When our robot trips, it lands on its front. The chest already has a thick cushion; below that, the lower edge of a thin plastic cover is bare. Please design the cushion for that strip.

The cover's front is flat, 208 mm wide, and its lower edge is the datum. The chest cushion, 212 mm wide and 71 mm thick, begins 67 mm above it, so your piece has to fit in between. It should be clearly thinner than the chest cushion, which must touch the ground first. A team will tear it off and renew it after a bad fall, without tools. Quantity: 20 a year.

The strip is 67 mm high, so a block 56 mm high fits with room above and below. I make it 212 mm wide, in line with the chest cushion and 2 mm past the cover on each side, so the cover's front corners are padded too.

At 22 mm it is less than a third as thick as the chest cushion, which therefore lands first. How much a fall leaves for this pad has to be tested.

It is milled from foam slab; at 20 a year no mould is worth making. The back stays flat over its whole area, so double-sided tape holds it and it peels off by hand. All four front edges have an 8 mm radius, since a sharp foam edge tears when it scrapes along a road.

The model, in CadQuery:

```python
"""Belly pad. x points forward and z up, from the middle of the robot's hip axis; the cover's lower edge, the brief's datum, lies at z = 241."""

import cadquery as cq

COVER_FRONT = 140
PAD_HALF = 106
PAD_R = 8
BELLY_PAD_FRONT = 162
BELLY_PAD_Z = (248, 304)

face = BELLY_PAD_FRONT
span = BELLY_PAD_Z

pad = (
    cq.Workplane("XY", origin=(COVER_FRONT, 0, span[0]))
    .box(face - COVER_FRONT, 2 * PAD_HALF, span[1] - span[0], centered=(False, True, False))
    .faces(">X")
    .edges()
    .fillet(PAD_R)
)

result = pad
```
